Side plate of an open forearm frame; a second plate faces it. x runs forward from the elbow axis, z up, y out from the arm's midplane.

- Elbow strap, inner face y 27.5: M4 at x/z 44.5/−5.5, 54/−18, 76/−5.5, 76/−18.
- Upper rail on z 16.35: M3 clinch nuts, pressed into this plate, at x 152, 171, y 12.7.
- Lower rail under z −16.35, board plate on z −14.85: M3 at x 161.5, 171, 180.5, y 12.7.
- Board posts, M2.5, y 21: above at x 124.5, 181; below at 181.
- Battery holder and board plate's foot on z −29: M3 at x 56, 86, 104, y 15. Keep clear inside y 11 there.
- Power switch, M6 × 0.75, at 137.5/−15. Charging socket, 14.2 × 7.2, at 156/0, M2 screws 20.5 apart.

Room: x 33 to 190. Load: 3 kg at x 396, shared by both plates. Knocks, sweat; 100 a year.

Everything bolts to one upright face or to level faces at three heights, so one folded sheet serves: a web on the strap's inner face, with flanges turned inward at the top, the lower rail and the floor. A fourth flange stiffens the slanted edge between the last two. At 100 a year, laser and press brake need no special tool.

The sheet is 1.5 mm aluminium 5052, which folds at a 1.5 mm inner radius, and it is anodised against sweat. At the last strap screws each plate carries half of 29.4 N × 0.32 m, or 4.7 N m. The web is 33 mm high there, and less its two screw holes it sees about 19 MPa.

Holes near the bends are drilled after folding, so that they stay round. The switch hole is tapped, so the switch screws in flush. The floor flange stops at y 11. Two holes in the top flange, 12 mm at x 136.5 and 9 mm at x 162, and three small ones in the web complete it. The hole at x 162 is the smaller because it lies between the clinch nuts: at 12 mm its edge would come within 3.4 mm of the centre of the nut at x 171 and 4.4 mm of that at x 152, where an M3 clinch nut needs 4.8 mm, or the sheet bulges and grips it poorly. At 9 mm it leaves 4.9 and 5.9 mm.

The model, in build123d:

```python
"""Outer side. Here y is up and z outward: the brief's z and y. Places on the flanges keep the brief's x and y."""

import math
from build123d import *

STRAP_IN = 27.5
STRAP_SCREWS = [(44.5, -5.5), (54, -18), (76, -5.5), (76, -18)]
SHEET, SHEET_R = 1.5, 1.5
FRAME_BACK, FRAME_FRONT, FRAME_BOTTOM = 36, 187, -30.5
POST_LOW, POST_MID, POST_TOP, BOARD_T = 6, 10, 9, 1.6
FRAME_TOP = (POST_LOW + POST_MID + POST_TOP + 2 * BOARD_T + 3 * SHEET) / 2
FLANGE_EDGE, TOP_FLANGE_FROM, LOW_FLANGE_FROM, FLOOR_FROM, FLOOR_TO, FLOOR_EDGE = 6.5, 119.5, 156.5, 45, 123, 11
FLANGE_HEEL = 126
SLANT_FROM, SLANT_TO = (150, -17.7), (130, -27.4)
FLANGE_HOLES, FLANGE_HOLE_Y = [(136.5, 12), (162, 9)], 15.5  # x and diameter; the second stays 4.8 clear of the clinch nuts' centres
SIGHT_HOLES, SIGHT_HOLE_D, SMALL_HOLE = [(177, 6.4), (177, -6.4)], 9.5, (135.5, 5.5)
PLUG_AT, PLUG_SCREW_PITCH, TOGGLE_AT = (156, 0), 20.5, (137.5, -15)
TOGGLE_D = 6
POSTS = [(124.5, -21), (181, -21), (181, 21), (124.5, 21)]
STUD_X = (56, 86)
STUD_Y = 15
FOOT_SCREW_X = 104
RAIL_PITCH = 19
RAIL_SMALL_Y = 12.7
RAIL_FIRST = 152


def bend(plane, a, b, angle, t=SHEET, r=SHEET_R):
    """Adds a bend at the edge a to b of a panel that lies on plane, to the right of that edge; gives the plane of the flange, whose x runs from a to b."""
    a, b, up = plane.from_local_coords(a), plane.from_local_coords(b), plane.z_dir
    axis = Axis(a + up * (t + r if angle > 0 else -r), (b - a) * math.copysign(1, angle))
    revolve(Face(Wire.make_polygon([a, b, b + up * t, a + up * t])), axis, abs(angle))
    spin = Axis((0, 0, 0), axis.direction)
    return Plane(axis.position + (a - axis.position).rotate(spin, abs(angle)), b - a, up.rotate(spin, abs(angle)))


BEND_ROOM = SHEET + SHEET_R
FLANGE_ROOT = STRAP_IN - BEND_ROOM
TOP_SCREWS = [(RAIL_FIRST + RAIL_PITCH * k, y) for k in (0, 1) for y in (-RAIL_SMALL_Y, RAIL_SMALL_Y)]
LOW_NUTS = [(RAIL_FIRST + RAIL_PITCH * k, y) for k in (0.5, 1, 1.5) for y in (-RAIL_SMALL_Y, RAIL_SMALL_Y)]
FLOOR_STUDS = [(x, y) for x in STUD_X for y in (-STUD_Y, STUD_Y)]
FOOT_SCREWS = [(FOOT_SCREW_X, y) for y in (-STUD_Y, STUD_Y)]
PLUG_SCREWS = [(PLUG_AT[0] + k * PLUG_SCREW_PITCH / 2, PLUG_AT[1]) for k in (-1, 1)]


def frame_side(posts, top_from, tip=()):
    """A side plate with its four flanges, as it lies on the outer side."""
    top, low, floor = FRAME_TOP - BEND_ROOM, BEND_ROOM - FRAME_TOP, FRAME_BOTTOM + BEND_ROOM
    web = Plane.XY.offset(STRAP_IN - SHEET)
    inward = lambda points, x0, way: [((x - x0) * way, FLANGE_ROOT - y) for x, y in points if y > 0]
    with BuildPart() as part:
        with BuildSketch(web):
            with BuildLine():
                Polyline((FLOOR_TO, floor), (FLOOR_FROM, floor), (FRAME_BACK, floor + 2), (FRAME_BACK, -1), (top_from, top), (FRAME_FRONT, top), (FRAME_FRONT, low), (LOW_FLANGE_FROM, low))
                RadiusArc((LOW_FLANGE_FROM, low), (SLANT_FROM[0] + 1, SLANT_FROM[1] + 2), -3.1)
                Polyline((SLANT_FROM[0] + 1, SLANT_FROM[1] + 2), SLANT_FROM, SLANT_TO)
                RadiusArc(SLANT_TO, (FLOOR_TO, floor), -4)
            make_face()
            with Locations(*STRAP_SCREWS):
                Circle(2.25, mode=Mode.SUBTRACT)
        extrude(amount=SHEET, dir=(0, 0, 1))
        wide, long = FLANGE_ROOT - FLANGE_EDGE, FRAME_FRONT - top_from
        with BuildSketch(bend(web, (top_from, top), (FRAME_FRONT, top), -90)):
            Polygon((0, 0), (long, 0), (long, wide), (FLANGE_HEEL - top_from, wide), *inward(tip, top_from, 1), align=None)
            for d, points in (*((d, [(x, FLANGE_HOLE_Y)]) for x, d in FLANGE_HOLES), (4.2, TOP_SCREWS), (2.9, posts)):
                with Locations(*inward(points, top_from, 1)):
                    Circle(d / 2, mode=Mode.SUBTRACT)
        extrude(amount=SHEET)
        with BuildSketch(bend(web, (FRAME_FRONT, low), (LOW_FLANGE_FROM, low), -90)):
            Rectangle(FRAME_FRONT - LOW_FLANGE_FROM, wide, align=Align.MIN)
            for d, points in ((3.4, LOW_NUTS), (2.9, POSTS[2:3])):
                with Locations(*inward(points, FRAME_FRONT, -1)):
                    Circle(d / 2, mode=Mode.SUBTRACT)
        extrude(amount=SHEET)
        with BuildSketch(bend(web, SLANT_FROM, SLANT_TO, -90)):
            Rectangle(math.dist(SLANT_FROM, SLANT_TO), 6, align=Align.MIN)
        extrude(amount=SHEET)
        with BuildSketch(bend(web, (FLOOR_TO, floor), (FLOOR_FROM, floor), -90)):
            Rectangle(FLOOR_TO - FLOOR_FROM, FLANGE_ROOT - FLOOR_EDGE, align=Align.MIN)
            with Locations(*inward(FLOOR_STUDS + FOOT_SCREWS, FLOOR_TO, -1)):
                Circle(1.7, mode=Mode.SUBTRACT)
        extrude(amount=SHEET)
    return part.part


with BuildPart() as part:
    add(frame_side(POSTS[2:], TOP_FLANGE_FROM))
    with BuildSketch(Plane.XY.offset(STRAP_IN)):
        for d, points in ((SIGHT_HOLE_D, SIGHT_HOLES), (4, [SMALL_HOLE]), (TOGGLE_D, [TOGGLE_AT]), (2.2, PLUG_SCREWS)):
            with Locations(*points):
                Circle(d / 2)
        with Locations(PLUG_AT):
            RectangleRounded(14.6, 7.6, 2)
    extrude(amount=-SHEET, mode=Mode.SUBTRACT)

result = part.part
```
